Design the toothed shell of a toy's rear wheel, which rolls on its bare teeth and drives a small pinion in plain view. The pinion has 6 teeth, 50 mm over the tips on a 28 mm hub, 80 mm from this wheel's axis, and must turn three times as fast. Measured outward from the chassis bar's face, the pinion's teeth lie at 3.5 to 14.5 mm, and the wheel's hub must stop 1 mm short of that face. The axle is 15.2 mm over four lobes, with grooves of 1.8 mm radius centred 7.07 mm out, and the wheel goes on by hand. The outer face takes 15.6 mm pegs at the corners of a 40 mm square and at 38 mm from the axis. A disc 102 mm across and 1.8 mm thick closes the inner side. Each wheel carries about 1.4 N; 100,000 a year.

Three times six gives 18 teeth. Tips of 128 mm and a root of 106 mm leave 2 mm to the pinion's hub and to its tips.

The teeth also meet the floor and small fingers, so they are lens-shaped, 11.2 mm wide, with tips rounded to 2.8 mm. Their depth of 11.5 mm overlaps the pinion's teeth by 10.5 mm.

I make it as an ABS injection moulding, open toward the bar, with 1.8 mm walls, 2.2 mm in the sloping web between face and rim, and hollow teeth of 1.6 mm. That avoids sink marks and saves weight. The disc lies inside the rim with 0.2 mm of play and is welded to the tubes round the peg holes.

The hub stands 3 mm out of the open side, to 1 mm from the bar. Four ribs key into the axle's grooves: two press by 0.15 mm and two have 0.3 mm of play. Each peg hole has four ribs that close to 15.4 mm. Two dimples in the face hide the gates.

The model, in CadQuery:

```python
"""Gear. The shell of the large gear, open at z = 0, which lies 4 mm out from the bar's face; Z points outward."""

import cadquery as cq
from math import cos, radians, sin, sqrt, tan

PITCH = 40
HOLE_D = 16  # ribbed holes and sockets
PEG_D = 15.6
GRIP = 0.2  # interference on an injected peg; every socket has thin walls or rings that spring
GRIP_D = PEG_D - GRIP
GRIP_LAND = 2.6  # length of a hole's straight land
GRIP_RIB_W = 1.2
FOUR_RIBS = (45, 135, 225, 315)
LEAD_IN = 0.6
BREAK = 0.3  # a broken edge
WALL = 1.8
THIN_WALL = 1.6  # tubes and teeth
DRAFT = 0.7
SLANT = tan(radians(DRAFT))
FIT_DRAFT = 0.6  # on ribs that grip
FIT_SLANT = tan(radians(FIT_DRAFT))
ROOT_R = 0.5  # at the foot of a boss
FIT_PLAY = 0.1  # all round a piece that another only locates
LOBE_W = 6.4
GROOVE_R = 1.8
GROOVE_AT = (LOBE_W / 2 + GROOVE_R) * sqrt(2)  # axis to the centre of a groove's round
HUB_KEY_GRIP = 0.15  # on each of the two keys that press
KEY_PLAY = 0.3  # on the other two
HUB_BORE, HUB_D = 20.5, 24
HUB_RECESS_D, HUB_RECESS = 28, 1.2
GEAR_TEETH = 18
GEAR_D, GEAR_ROOT_D = 128, 106
GEAR_TOOTH = (20, 11.2, 2.8)  # length, width, tip radius
GEAR_TOOTH_H, GEAR_TOOTH_EDGE = 11.5, 2.3
GEAR_RIM_H, GEAR_RIM_EDGE, GEAR_WEB_H = 9, 2, 12.2
GEAR_FACE_D, GEAR_FACE_H, GEAR_FACE_EDGE = 81, 15, 1.5
GEAR_HUB_OUT = 3
CRANK_HOLE_AT = 38
DIMPLE_D, DIMPLE_DEPTH, DIMPLES_AT, PIP_D = 4.5, 0.4, 28, 2  # each of the two gates leaves a pip in a dimple


def polar(r, angle):
    return r * cos(radians(angle)), r * sin(radians(angle))


GEAR_HOLES_TURN = -180 / GEAR_TEETH  # the crank hole lies between two teeth
GEAR_HOLES = [polar(PITCH / sqrt(2), GEAR_HOLES_TURN + 45 + 90 * k) for k in range(4)]
CRANK_HOLE = polar(CRANK_HOLE_AT, GEAR_HOLES_TURN)
GEAR_DIMPLES = [polar(DIMPLES_AT, GEAR_HOLES_TURN + turn) for turn in (90, -90)]


def profile(points):
    """A closed outline through the points (u, v); a third number rounds that corner."""
    outline = [p[:2] for p in points]
    sketch = cq.Sketch().polygon([*outline, outline[0]])
    for u, v, *radius in points:
        if radius:
            sketch = sketch.vertices(cq.selectors.NearestToPointSelector((u, v, 0))).fillet(radius[0]).reset()
    return sketch


def turned(points):
    """The profile (radius, height) revolved about Z."""
    return cq.Workplane("XZ").placeSketch(profile(points)).revolve(360, (0, 0, 0), (0, 1, 0))


def spun(body, angle):
    """The body turned about Z."""
    return body.rotate((0, 0, 0), (0, 0, 1), angle)


def placed(body, points):
    """A copy of the body at each point."""
    return cq.Workplane("XY").pushPoints(points).eachpoint(lambda loc: body.val().moved(loc))


def tube(d, bottom, top, root=ROOT_R):
    """A boss that hangs from a ceiling at top, with a round at its foot; d is its diameter at the free end."""
    r = d / 2 + (top - bottom) * SLANT
    foot = [(r, top, root), (r + 2 * root, top), (r + 2 * root, top + BREAK), (0, top + BREAK)] if root else [(r, top), (0, top)]
    return turned([(0, bottom), (d / 2, bottom), *foot])


def rib_wall(angle, start, end, width=GRIP_RIB_W):
    """A wall from the Z axis outward, with draft from the height start to end; a core through its inner end leaves a rib."""
    first, last = width / 2, width / 2 + abs(end - start) * SLANT
    section = [(-first, start), (first, start), (last, end), (-last, end)]
    return spun(cq.Workplane("YZ").polyline(section).close().extrude(PITCH), angle)


def ribbed_bore(depth, ribs, lead=BREAK):
    """Cutter for a socket from z = 0 up. Its ribs close in to a land that grips a dowel."""
    mouth, grip = HOLE_D / 2 + depth * SLANT, GRIP_D / 2
    crest = [(grip + (depth - GRIP_LAND - 2 * lead) * FIT_SLANT, 2 * lead), (grip, depth - GRIP_LAND), (grip, depth)]
    cutter = turned([(0, 0), (mouth, 0), (HOLE_D / 2, depth), (0, depth)])
    for angle in ribs:
        cutter = cutter.cut(rib_wall(angle, 0, depth))
    return cutter.union(turned([(0, 0), (mouth + lead, 0), *crest, (0, depth)]))


def axle_key(d, depth, r):
    """A rib from the wall of a bore d into an axle's groove; it grows to a land whose tip has the radius r."""
    middle = d / 2 + 1
    length = 2 * (middle - GROOVE_AT) + 2 * r
    section = cq.Workplane("XY", origin=(middle, 0, depth - GRIP_LAND))
    land = section.slot2D(length, 2 * r).extrude(GRIP_LAND)
    rib = section.slot2D(length, 2 * r).extrude(GRIP_LAND - depth, taper=DRAFT)
    return rib.faces("<Z").edges().chamfer(BREAK).union(land)


def keyed_bore(d, depth, grip=HUB_KEY_GRIP):
    """Cutter for an axle's seat from z = 0 up: four ribs key into the axle's grooves, the two on the X axis press, and the others leave it room to bulge."""
    cutter = spun(turned([(0, 0), (d / 2, 0), (d / 2 - depth * SLANT, depth), (0, depth)]), 45)
    pressing = axle_key(d, depth, GROOVE_R + grip)
    loose = axle_key(d, depth, GROOVE_R - KEY_PLAY)
    for angle in (0, 180):
        cutter = cutter.cut(spun(pressing, angle)).cut(spun(loose, angle + 90))
    return cutter


def from_top(cutter, height):
    """Turns a cutter over, so that it enters at that height."""
    return cutter.rotate((0, 0, 0), (1, 0, 0), 180).translate((0, 0, height))


def tooth(tip_d, size, inset=0):
    """A lens-shaped tooth along X: two flank arcs and two tip rounds."""
    a, b, tip = size[0] / 2 - inset, size[1] / 2 - inset, size[2] - inset
    flank = ((a - tip) ** 2 + b**2 - tip**2) / (2 * (b - tip))
    x, y = (a - tip) * flank / (flank - tip), (flank - b) * tip / (flank - tip)
    sketch = cq.Sketch()
    for s in (1, -1):
        sketch = sketch.arc((s * x, s * y), (0, s * b), (-s * x, s * y))
        sketch = sketch.arc((s * x, y), (s * a, 0), (s * x, -y))
    return cq.Workplane("XY", origin=((tip_d - size[0]) / 2, 0, 0)).placeSketch(sketch.assemble())


def drafted(outline, height, edge):
    """The outline raised with draft, its top edge rounded."""
    return outline.extrude(height, taper=DRAFT).faces(">Z").edges().fillet(edge)


def toothed(body):
    """A copy of the body at each tooth."""
    return cq.Workplane("XY").polarArray(0, 0, 360, GEAR_TEETH).eachpoint(lambda loc: body.val().moved(loc))


root, face = GEAR_ROOT_D / 2, GEAR_FACE_D / 2
inner, ceiling = root - WALL, GEAR_FACE_H - WALL
room = spun(
    turned([
        (0, 0),
        (inner, 0),
        (inner - (GEAR_RIM_H - WALL) * SLANT, GEAR_RIM_H - WALL),
        (face - WALL, GEAR_WEB_H - WALL),
        (face - WALL - BREAK, ceiling),
        (0, ceiling),
    ]),
    GEAR_HOLES_TURN,
)
one_tooth = drafted(tooth(GEAR_D, GEAR_TOOTH), GEAR_TOOTH_H, GEAR_TOOTH_EDGE)
rim = turned([(inner - BREAK, 0), (root, 0), (root + GEAR_TOOTH_H * SLANT, GEAR_TOOTH_H), (inner - 2 * BREAK, GEAR_TOOTH_H)])
pocket = drafted(tooth(GEAR_D, GEAR_TOOTH, THIN_WALL), GEAR_TOOTH_H - WALL, GEAR_TOOTH_EDGE - THIN_WALL).cut(spun(rim, 180))

gear = spun(
    turned([
        (0, 0),
        (root, 0),
        (root - GEAR_RIM_H * SLANT, GEAR_RIM_H, GEAR_RIM_EDGE),
        (face + BREAK, GEAR_WEB_H),
        (face, GEAR_FACE_H, GEAR_FACE_EDGE),
        (0, GEAR_FACE_H),
    ]),
    180 + GEAR_HOLES_TURN,
)
crank_boss = turned([(0, 0), (HOLE_D / 2 + WALL + BREAK, 0), (HOLE_D / 2 + WALL, GEAR_FACE_H - 1, LEAD_IN), (0, GEAR_FACE_H - 1)])
gear = gear.union(placed(crank_boss, [CRANK_HOLE])).union(toothed(one_tooth))
gear = gear.cut(room).cut(toothed(pocket))
gear = gear.union(tube(HUB_D, -GEAR_HUB_OUT, ceiling - HUB_RECESS))
gear = gear.union(tube(HUB_RECESS_D + 2 * THIN_WALL, ceiling - HUB_RECESS, ceiling))

holes = [*GEAR_HOLES, CRANK_HOLE]
gear = gear.union(placed(tube(HOLE_D + 2 * THIN_WALL, WALL, ceiling, root=0), holes))
gear = gear.cut(placed(from_top(ribbed_bore(GEAR_FACE_H - WALL, FOUR_RIBS), GEAR_FACE_H), holes))

recess = turned([(0, 0), (HUB_RECESS_D / 2, 0), (HUB_RECESS_D / 2 - LEAD_IN, HUB_RECESS), (0, HUB_RECESS)])
gear = gear.cut(from_top(recess, GEAR_FACE_H))
gear = gear.cut(from_top(keyed_bore(HUB_BORE, GEAR_FACE_H - HUB_RECESS + GEAR_HUB_OUT), GEAR_FACE_H - HUB_RECESS))

# a ring-shaped cut leaves the pip standing in its dimple
dimple = turned([
    (PIP_D / 2 + FIT_PLAY, GEAR_FACE_H - DIMPLE_DEPTH),
    (DIMPLE_D / 2 - DIMPLE_DEPTH, GEAR_FACE_H - DIMPLE_DEPTH),
    (DIMPLE_D / 2, GEAR_FACE_H),
    (PIP_D / 2, GEAR_FACE_H),
])
gear = gear.cut(placed(dimple, GEAR_DIMPLES))

result = gear
```
